From inside an enclosure, this nut clamps a cable gland to the wall and squeezes the gasket outside it. The gland's shank has an M40 x 1.5 thread and reaches 15 mm from its flange. Starting at the flange, 1.6 mm of that goes to the squeezed gasket and up to 6 mm to the wall, whose hole is 40.2 to 40.5 mm; the nut should not stand past the shank's end. It is tightened to as much as 13 N m with the 50 mm spanner that also fits the flange. It works at -20 to 80 °C in oil mist and must insulate. Plan for 200,000 a year.

On the thickest wall 7.4 mm of shank is left. A 6.5 mm nut fits, and keeps four turns between its countersinks. If the thread alone resisted 13 N m at a friction of 0.2, the pull would be about 2,700 N. Over four turns at the pitch line, some 370 mm², that is 7 MPa of shear, which PA6 carries easily. PA6 also insulates and stands the oil.

The hexagon is 50 mm across flats for the spanner, with corners blunted to 54.5 mm. One face is flat to bear on the wall, and the other is coned at its corners. Both ends of the thread are countersunk.

It is injection moulded, parted at the bearing face, with the flats drafted away from it and a thread core that unscrews. Six pockets, 3.5 mm deep, thin the corners against sink. They open on the coned side, so the bearing face stays whole but for three small dimples.

CAD program (OpenSCAD, mm):

```openscad
// Locknut.

$fn = 180;
eps = 0.01;

DRAFT = 0.5;
POCKET_DRAFT = 1;
LEAD_ANGLE = 30;  // countersink of the inside threads
MOUTH_W = 0.4;  // to this much past their root
HEX_AF = 50;
HEX_AC = 54.5;
CORNER_R = 1.5;  // blend between a flat and its blunted corner
ENTRY_D = 40;
NUT_H = 6.5;
NUT_CONE_D = 49.5;
NUT_CONE_ANGLE = 30;
// coring in the coned side
NUT_POCKET_D = 45.6;
NUT_POCKET_W = 1.4;
NUT_POCKET_ARC = 36;
NUT_POCKET_DEPTH = 3.5;
DIMPLE_D = 1.6;
DIMPLE_CIRCLE_D = 49;
DIMPLES = 3;  // at every other corner
DIMPLE_DEPTH = 1;

// Spanner hexagon with blunted corners, two of them on the x axis.
module hexagon(across_flats, across_corners) {
    offset(r = CORNER_R) offset(delta = -CORNER_R)
        intersection() {
            circle(d = across_flats / cos(30), $fn = 6);
            circle(d = across_corners);
        }
}

// Six curved pockets against sink, one at each corner of a hexagon.
module pockets(circle_d, width, arc, depth) {
    r = circle_d / 2;
    w1 = width / 2;
    w2 = w1 - depth * tan(POCKET_DRAFT);
    for (a = [0 : 60 : 300]) rotate([0, 0, a]) {
        rotate([0, 0, -arc / 2])
            rotate_extrude(angle = arc)
                polygon([[r - w1, -eps], [r + w1, -eps], [r + w2, depth], [r - w2, depth]]);
        // round ends
        for (end = [-arc / 2, arc / 2])
            rotate([0, 0, end])
                translate([r, 0, -eps])
                    cylinder(h = depth + eps, r1 = w1, r2 = w2);
    }
}

// Lead-in of an inside thread that starts at z = 0.
module mouth(thread_d) {
    extra = eps / tan(LEAD_ANGLE);
    translate([0, 0, -eps])
        cylinder(h = MOUTH_W * tan(LEAD_ANGLE) + 2 * eps,
                 r1 = thread_d / 2 + MOUTH_W + extra,
                 r2 = thread_d / 2 - extra);
}

cone_w = HEX_AC - NUT_CONE_D;

difference() {
    // hexagon, drafted away from its bearing face and coned underneath
    hull() {
        translate([0, 0, NUT_H - eps])
            linear_extrude(eps) hexagon(HEX_AF, HEX_AC);
        linear_extrude(eps)
            offset(delta = -NUT_H * tan(DRAFT)) hexagon(HEX_AF, HEX_AC);
    }
    rotate_extrude()
        translate([NUT_CONE_D / 2, 0])
            polygon([[-eps / tan(NUT_CONE_ANGLE), -eps],
                     [cone_w, -eps],
                     [cone_w, cone_w * tan(NUT_CONE_ANGLE)]]);

    // coring, thread and dimples
    pockets(NUT_POCKET_D, NUT_POCKET_W, NUT_POCKET_ARC, NUT_POCKET_DEPTH);
    translate([0, 0, -1]) cylinder(h = NUT_H + 2, d = ENTRY_D);
    mouth(ENTRY_D);
    translate([0, 0, NUT_H]) mirror([0, 0, 1]) mouth(ENTRY_D);
    for (i = [0 : DIMPLES - 1])
        rotate([0, 0, i * 360 / DIMPLES])
            translate([DIMPLE_CIRCLE_D / 2, 0, NUT_H - DIMPLE_DEPTH])
                cylinder(h = DIMPLE_DEPTH + eps, d = DIMPLE_D);
}
```
